A blower's motor sits in the middle of its own air inlet, on rubber mounts. Design the piece that holds the motor to those mounts without choking the inlet.

The motor's axis, 10° from horizontal, is the centre. The motor's mounting face is the datum along it.

- Motor: 130 mm across, 5.3 kg, mass centre 52 mm behind the face; three M5 threads on a 48 mm radius.
- Motor's leads: three, up to 5 mm across, coming forward out of the middle of the mounting face.
- Wheel on its shaft: 1.3 kg, 117 mm behind the face.
- Mounts: three, 25 mm across with M6 studs, on a 128 mm radius, at the same angles as the threads: one at the top, the others 120° apart.
- Inlet: 186 mm across, 30 mm behind the mounts' outer ends; air passes round the motor.
- Dry room air. One per blower, 400 a year.

Three arms on a round hub reach the mounts and leave the spaces between them to the air. The hub is 120 mm across, smaller than the 130 mm motor behind it, so only the arms cross the inlet. Each arm is 28 mm wide, just enough to cover a 25 mm mount.

Motor and wheel hang behind the plate, with a moment of 5.3 x 9.81 x 0.052 + 1.3 x 9.81 x 0.117 = 4.2 N·m. The mounts are 192 mm apart in height, so the top one takes about 22 N. On a 68 mm arm that is 1.5 N·m; in a 28 x 3 mm section it gives 35 MPa. So 3 mm is enough, and the piece stays flat.

It is laser cut from DC01 and powder coated, with no bends. Holes are 5.5 mm for the motor's screws and 6.6 mm for the mounts' studs. The hub has a 50 mm centre hole for the motor's leads.

The part in CadQuery (millimetres):

```python
"""Motor spider."""

import cadquery as cq

MOUNT_R = 128
SPIDER_T = 3
MOTOR_BOLTS = 48

outline = (
    cq.Sketch()
    .circle(MOTOR_BOLTS + 12)
    .parray(MOUNT_R / 2, 90, 360, 3)
    .slot(MOUNT_R, 28)
    .reset()
    .clean()
    .circle(25, mode="s")
)

spider = cq.Workplane("XY").placeSketch(outline).extrude(SPIDER_T)

mount_holes = (
    cq.Workplane("XY")
    .polarArray(MOUNT_R, 90, 360, 3)
    .circle(6.6 / 2)
    .extrude(SPIDER_T)
)
motor_holes = (
    cq.Workplane("XY")
    .polarArray(MOTOR_BOLTS, 90, 360, 3)
    .circle(5.5 / 2)
    .extrude(SPIDER_T)
)

result = spider.cut(mount_holes).cut(motor_holes)
```
